Design the gear on the cradle by which a welder tilts a positioner's table through 90°. Datum: the tilt axis at the cradle's right outer face; angles from rearward, upward positive, table level.

The driving pinion has 20 teeth, module 2.5, 20° pressure angle. It sits at −42°, 135 mm from the axis, and its teeth cover the first 17 mm out from the face. The cradle turns its top forward, so the mesh moves from −42° to −132° on your piece.

A round trunnion flange, 63.98 mm across and 10 mm thick, stands on the face at the axis. The face has four M8 threads, 40 mm to front and rear and 18 mm above and below the axis. The frame begins 22 mm out from the face. One screw's head stands 3.3 mm in from the frame, 100 mm from the axis at −49°.

Torque is 150 N m, held for hours, with spatter about. We build 300 a year.

Centres of 135 mm with 20 teeth of module 2.5 call for an 88-tooth circle, pitch radius 110 mm. Ninety degrees uses 22 of those teeth. I keep 27, so the mesh is still complete at both ends of the tilt, and leave the rest of the wheel away.

The tooth force is 150 N m / 0.11 m = 1.36 kN. On a 15.88 mm plate that bends a tooth with about 80 MPa. C45 carries it, and induction hardening guards the flanks, since the load rests on the same few teeth for hours.

The blank is laser-cut, bored, and hobbed from that bore. The bore is 64.04 mm and fits over the trunnion flange, so the teeth run true to the tilt axis without dowels. Four M8 screws only clamp. Their heads sink into 8.3 mm counterbores, which leaves 6 mm to the frame and 2.8 mm to the screw head on it. Teeth are thinned by 0.12 mm for running play.

The part in CadQuery (millimetres):

```python
"""Tilt sector. Centred on the right trunnion's flange and screwed to the cradle's outer face. x points rearward, y up and z outward."""

from math import acos, cos, pi, radians, sin, tan
import cadquery as cq

SIDES = (-1, 1)
THICK = 15.88
CLEAR = {2.5: 2.9, 3: 3.4, 4: 4.5, 5: 5.5, 6: 6.6, 8: 9, 10: 11}
COUNTERBORE_D, COUNTERBORE_H = 14.5, 8.3  # for an M8 cap screw
TILT_MODULE = 2.5
SECTOR_TEETH = 88
TILT_PLAY = 0.12
SECTOR_GAPS, SECTOR_HUB, SECTOR_SCREWS = (6.5, 33.5), (50, 44), [(sy * 40, sz * 18) for sy in SIDES for sz in SIDES]  # it ends in these two gaps, counted from +x toward -y
TRUNNION_FLANGE_D = 64


def polar(r, a):
    return r * cos(a), r * sin(a)


def teeth(module, count, play):
    """An involute gear's outline, 20 degrees, with a tooth on +x."""
    angle, pitch = radians(20), module * count / 2
    base, tip, root = pitch * cos(angle), pitch + module, pitch - module * 1.25
    flank = (root + tip) / 2
    involute = lambda a: tan(a) - a
    half = lambda r: pi / 2 / count - play / 2 / pitch + involute(angle) - involute(acos(base / r))
    gear = cq.Workplane("XY").moveTo(*polar(root, -half(root)))
    for middle in (2 * pi * k / count for k in range(count)):
        gear = (
            gear.threePointArc(polar(flank, middle - half(flank)), polar(tip, middle - half(tip)))
            .threePointArc(polar(tip, middle), polar(tip, middle + half(tip)))
            .threePointArc(polar(flank, middle + half(flank)), polar(root, middle + half(root)))
            .threePointArc(polar(root, middle + pi / count), polar(root, middle + 2 * pi / count - half(root)))
        )
    return gear.close()


SECTOR_TIP_R, SECTOR_BORE_D = TILT_MODULE * (SECTOR_TEETH / 2 + 1), TRUNNION_FLANGE_D + 0.04


def sector_outline():
    """From the hub to the two end gaps, and out past the teeth."""
    rear, front = (cq.Vector(*polar(SECTOR_TIP_R, -2 * pi * gap / SECTOR_TEETH)) for gap in SECTOR_GAPS)
    beyond = [(p.x, p.y) for p in (front * 0.88, front * 2, (front + rear) * 2, rear * 2, rear * 0.88)]
    return cq.Workplane("XY").polyline([SECTOR_HUB, (-SECTOR_HUB[0], SECTOR_HUB[1]), *beyond]).close()


blank = sector_outline().extrude(THICK).edges("|Z").edges(">Y").fillet(14)

result = (
    teeth(TILT_MODULE, SECTOR_TEETH, TILT_PLAY)
    .extrude(THICK)
    .intersect(blank)
    .faces(">Z")
    .workplane(origin=(0, 0, 0))
    .hole(SECTOR_BORE_D)
    .faces(">Z")
    .workplane(origin=(0, 0, 0))
    .pushPoints(SECTOR_SCREWS)
    .cboreHole(CLEAR[8], COUNTERBORE_D, COUNTERBORE_H)
)
```
